We need a bracket that carries one end of a machine head from a frame tube. Ten a year.

The tube is stainless 304, 38.1 mm across, and runs level. Take its centre as datum. The head's 4 mm top plate must lie with its underside 21.45 mm above that centre. The plate has two slots for M5 screws, 30 mm apart along the tube and 40 mm to the side of its centre. The slots allow 3 mm either way across the tube. The screws go in from above, and nobody can hold a nut below.

The bracket sits between two side plates with 100 mm between them. Air lines run 25 mm below the top plate, so stay above them. The next plate across stands 77 mm from the tube's centre.

Load: half of a 15 kg head and half of a 250 N lean, so about 200 N down. It gets hosed with hot water.

The bracket joins a 304 tube for good, so it is 304 sheet welded on: cut by laser, folded once and tapped.

The upright flange touches the tube at its side, 21.45 mm below the plate. At 24 mm deep it reaches just past that line, which gives the weld somewhere to sit, and it stays above the air lines. The level flange is 32 mm wide and puts the screws 21 mm from the tube's side, leaving 11 mm to the edge.

Thickness is 4 mm so that the M5 threads can be cut in the sheet itself: five pitches, and no nut. If the plate bears only on the flange's tip, 28 mm from the upright, the stress is 200 × 28 / (50 × 4² / 6) = 42 MPa, low for 304. A length of 50 mm leaves 10 mm beyond each screw and 25 mm to each side plate. The fold has a 4 mm inside radius.

The model, in build123d:

```python
"""Hoop tab: the hoop is the frame tube.

It is drawn upside down. z = 0 is the face that meets the top plate, 21.45 above the tube's centre, and +z points down.
y = 0 is the face that touches the tube's side, 19.05 from its centre, and +y points away from the tube.
"""

from build123d import *

ANGLE_R = 4
TAB_L, TAB_FLANGES, TAB_T, TAB_SCREWS = 50, (32, 24), 4, [(-15, 21), (15, 21)]  # the head is screwed to a tab on each hoop
ON = (Align.CENTER, Align.CENTER, Align.MIN)
Z = Vector(0, 0, 1)


def pegs(points, way, d, length, mode=Mode.ADD):
    """Round bosses that start at the points and run along way."""
    with Locations(*[Plane(p, z_dir=way).location for p in points]):
        Cylinder(d / 2, length, align=ON, mode=mode)


def holes(points, way, d, depth):
    pegs(points, way, d, depth, Mode.SUBTRACT)


def folded(wide, high, t, r):
    """Section of a folded angle: heel at the origin, one flange along +y, the other up."""
    with BuildSketch(Plane.YZ) as s:
        Polygon((0, 0), (wide, 0), (wide, t), (t, t), (t, high), (0, high), align=None)
        fillet(s.vertices().sort_by_distance((t, t, 0))[0], r)
        fillet(s.vertices().sort_by_distance((0, 0, 0))[0], r + t)
    return s.sketch


with BuildPart() as p:
    extrude(folded(*TAB_FLANGES, TAB_T, ANGLE_R), TAB_L / 2, both=True)
    holes([(x, y, 0) for x, y in TAB_SCREWS], Z, 5, TAB_T)

result = p.part
```
